- Needed: 120 a year, for the lower frame of an outdoor rover. The rail ties two corner posts together and carries two legs.
- Measure from its front end. The posts' faces are at 0 and 590 mm.
- Each post holds an M8 screw on the rail's axis, with 16 mm of thread standing out. A plate under the head has two 7.8 mm wide tabs that should key into the rail's end against twist.
- At 95 and 495 mm a cross rail meets the inner face and a leg meets the underside. Each brings an M8 button-head screw that the rail must hold, turned by a 5 mm key from the opposite face.
- M6 screws hold a floor sheet on top at 175 and 415 mm, and a side panel outside at 245 and 345 mm.
- A leg can push up with 930 N.
- It gets wet and dusty.

Screws arrive on all four faces and at both ends, so slotted 30 × 30 profile in 6063-T6 fits the job. It is sawn to 590 mm, the distance between the posts, and anodised.

The profile's 6.8 mm core is already the tapping size for M8. Each end is tapped 22 mm deep, which leaves room beyond the 16 mm of screw. The open slots at the end take the tabs that stop the rail from turning.

At 95 and 495 mm a 6.6 mm hole runs through in both directions. One lets the key reach the cross rail's screw, the other the leg's. Drilled in a jig, the holes also fix the place of both neighbours along the slots, so nobody has to measure at assembly.

As a beam on its ends, the rail sees 930 × 0.095 × 0.495/0.59 = 74 N m under a leg. At about 1.9 cm³ that is 39 MPa.

The model, in FreeCAD:

```python
"""Lower side rail."""

import FreeCAD as App
import Part
from FreeCAD import Vector

SIDES = (-1, 1)
CORNERS = [(-1, -1), (1, -1), (-1, 1), (1, 1)]
CLEAR = {3: 3.4, 4: 4.5, 5: 5.5, 6: 6.6, 8: 9}  # ISO 273 medium
BAR, BAR_R, CORE_D = 30, 2, 6.8
SLOT_W, SLOT_LIP, SLOT_ROOM, SLOT_KNEE, SLOT_DEPTH = 8.2, 2.2, 16.5, 5.3, 9
VOID_D, VOID_AT = 4.2, 11.6  # corner voids
END_TAP, KEY_HOLE = 22, CLEAR[6]  # M8 in the core; the hexagon key, passed through its jig-drilled hole, sets the place of each joint
POST_Y, LEG_Y = 310, 200
SIDE_L = 2 * POST_Y - BAR


def square_of(pitch):
    return [(sx * pitch / 2, sy * pitch / 2) for sx, sy in CORNERS]


def slot_corners(face):
    """A slot that opens toward +x in the face at that x."""
    flank = [(face, SLOT_W / 2), (face - SLOT_LIP, SLOT_W / 2), (face - SLOT_LIP, SLOT_ROOM / 2), (face - SLOT_KNEE, SLOT_ROOM / 2), (face - SLOT_DEPTH, SLOT_ROOM / 2 - SLOT_DEPTH + SLOT_KNEE)]
    return flank + [(x, -y) for x, y in reversed(flank)]


def bar_stock(length):
    bar = Part.makeBox(BAR, BAR, length, Vector(-BAR / 2, -BAR / 2, 0))
    bar = bar.makeFillet(BAR_R, [e for e in bar.Edges if abs(e.CenterOfMass.z - length / 2) < 0.01])
    points = [Vector(x, y, 0) for x, y in slot_corners(BAR / 2)]
    slot = Part.Face(Part.makePolygon(points + points[:1])).extrude(Vector(0, 0, length))
    for i in range(4):
        bar = bar.cut(slot.rotated(Vector(0, 0, 0), Vector(0, 0, 1), 90 * i))
    bar = bar.cut(Part.makeCylinder(CORE_D / 2, length))
    for x, y in square_of(2 * VOID_AT):
        bar = bar.cut(Part.makeCylinder(VOID_D / 2, length, Vector(x, y, 0)))
    return bar


BOTH_ENDS = {0: END_TAP, 1: END_TAP}
LEG_JOINTS = [SIDE_L / 2 + s * LEG_Y for s in SIDES]


def cut_bar(length, tapped, along_x, along_y):
    bar = bar_stock(length)
    for end, depth in tapped.items():
        bar = bar.cut(Part.makeCylinder(8 / 2, depth, Vector(0, 0, end * (length - depth))))
    for axis, heights in ((Vector(1, 0, 0), along_x), (Vector(0, 1, 0), along_y)):
        for z in heights:
            bar = bar.cut(Part.makeCylinder(KEY_HOLE / 2, 2 * BAR, Vector(0, 0, z) - axis * BAR, axis))
    return bar.removeSplitter()


result = cut_bar(SIDE_L, BOTH_ENDS, LEG_JOINTS, LEG_JOINTS)
Part.show(result)
```
